- Links an air piston to the slotted arm of a crank that swings through 40°.
- Datum: the piston's seat for the rod.
- The piston offers a 19 mm pilot recess 1 mm deep and an M10 × 1.25 thread from 2.65 to 13 mm behind the datum. An 8 × 2 O-ring must seal between, in an 11.4 mm bore.
- A 20 mm bronze bush, lip seal and scraper run on the rod. They are slid on from the piston's end.
- An 8 mm cross pin sits 65.9 mm in front of the datum. The 8 mm thick crank arm works on it through a roller and sweeps up to 16.4 mm behind it.
- Further rollers on the same pin, 13 mm in diameter, begin 8.1 mm each side of the middle.
- The crank's hub, radius 11.5 mm, is centred 22 mm from the rod's axis.
- Greatest pull 2.0 kN; 1,000 a year.

A round sliding surface with a fork at one end suits a C45 bar: turned, then milled, ground and hard chromed for the seals.

- The fork's gap is 8.2 mm, 0.1 mm clear each side of the crank arm. It reaches 20 mm behind the cross pin, so the arm's edge never meets its floor.
- Flats bring the fork down to 16 mm, which lets the outer rollers sit close beside it. Each prong is 3.9 mm thick.
- At the piston's end a pilot just under 19 mm rises to full diameter over a 2 mm ramp. The seals climb it without being cut, and never pass the fork.
- The thread's relief is 8.2 mm in diameter and holds the O-ring. It is the thinnest section of the stud: 2,000 / 52.8 = 38 MPa.
- The rod's full diameter clears the crank's hub by 0.5 mm.

The model, in build123d:

```python
"""Forked rod. The shoulder is at z = 0; the cross hole runs along y."""

from math import hypot, radians, tan
from build123d import *

DRILL_POINT = 140
LEAD_IN = 0.5
HOLE_BREAK = 0.3
SIDE_PLAY = 0.2
ROD_D = 20
COLLAR_FACE = 12
BUMPER_T = 2
BUMPER_SUNK = 1
ROD_SUNK, ROD_PLAY = 2, 0.04
ROD_PILOT_D, ROD_RAMP = 19, 2  # the collar's seals go on from this end, up a ramp from the pilot
STUD_D = 10
STUD_L = 14
RELIEF_D = 8.2
RELIEF_W = 2.65
ROD_NOSE, FORK_DEPTH, ROD_FLAT_L, ROD_TAPER = 8, 20, 9, (3, 1)  # from the cross pin; the taper's length and depth are at the fork's open end
PISTON_AT = COLLAR_FACE + BUMPER_T - BUMPER_SUNK
PIVOT = (-42, 22)
CRANK_W = 16
LINK_T = 8
CRANK_OPEN = -22  # the slotted arm's lean with the rod out
DRIVE_D = 8
CROSS_X = PIVOT[0] + PIVOT[1] * tan(radians(CRANK_OPEN))
ROD_PIN = PISTON_AT + ROD_SUNK - CROSS_X


def outline(corners):
    """A face from corners (x, y) or (x, y, radius)."""
    face = Face(Wire.make_polygon([c[:2] for c in corners]))
    for corner in corners:
        if len(corner) > 2:
            face = face.fillet_2d(corner[2], [min(face.vertices(), key=lambda v: hypot(v.X - corner[0], v.Y - corner[1]))])
    return face if face.normal_at().Z > 0 else -face


def section(corners):
    """Half the section of a round piece, from corners (radius, z)."""
    return Plane.XZ * outline(corners)


def drilled(*steps, point=DRILL_POINT, edge=HOLE_BREAK):
    """A hole down from z = 0 in steps (diameter, depth), with a broken edge and the drill's point."""
    corners, top = [(0, 0), (steps[0][0] / 2 + edge, 0)][:2 if edge else 1], edge
    for d, depth in steps:
        corners += [(d / 2, -top), (d / 2, -depth)]
        top = depth
    corners.append((0, -top - steps[-1][0] / 2 / tan(radians(point / 2))))
    return Solid.revolve(section(corners), 360, Axis.Z)


def facing(at, out):
    return Location(Plane(origin=at, z_dir=out))


def rod_pilot_corners():
    """From the shoulder over the pilot and up the seals' ramp."""
    pilot, length = (ROD_PILOT_D - ROD_PLAY) / 2, ROD_SUNK - BUMPER_SUNK
    return [(pilot - HOLE_BREAK, 0), (pilot, -HOLE_BREAK), (pilot, -length), ((ROD_D - ROD_PLAY) / 2, -length - ROD_RAMP)]


r, end, chamfer_l, gap = (ROD_D - ROD_PLAY) / 2, -ROD_PIN - ROD_NOSE, (STUD_D - RELIEF_D) / 2, (LINK_T + SIDE_PLAY) / 2
fork = [(gap + LEAD_IN, end), (gap, end + LEAD_IN), (gap, FORK_DEPTH - ROD_PIN)]
with BuildPart() as rod:
    revolve(section([(0, end), (r - ROD_TAPER[1], end), (r, end + ROD_TAPER[0]), *rod_pilot_corners()[::-1], (RELIEF_D / 2, 0), (RELIEF_D / 2, RELIEF_W),
                     (STUD_D / 2, RELIEF_W), (STUD_D / 2, STUD_L - chamfer_l), (RELIEF_D / 2, STUD_L), (0, STUD_L)]), Axis.Z)
    extrude(Plane.YZ * outline(fork + [(-y, z) for y, z in reversed(fork)]), ROD_D, both=True, mode=Mode.SUBTRACT)
    with Locations([(0, side * (CRANK_W + ROD_D) / 2, end) for side in (1, -1)]):
        Box(ROD_D, ROD_D, 2 * (ROD_NOSE + ROD_FLAT_L), mode=Mode.SUBTRACT)
    with Locations(facing((0, CRANK_W / 2, -ROD_PIN), (0, 1, 0))):
        add(drilled((DRIVE_D, ROD_D), edge=LEAD_IN), mode=Mode.SUBTRACT)

result = rod.part
```
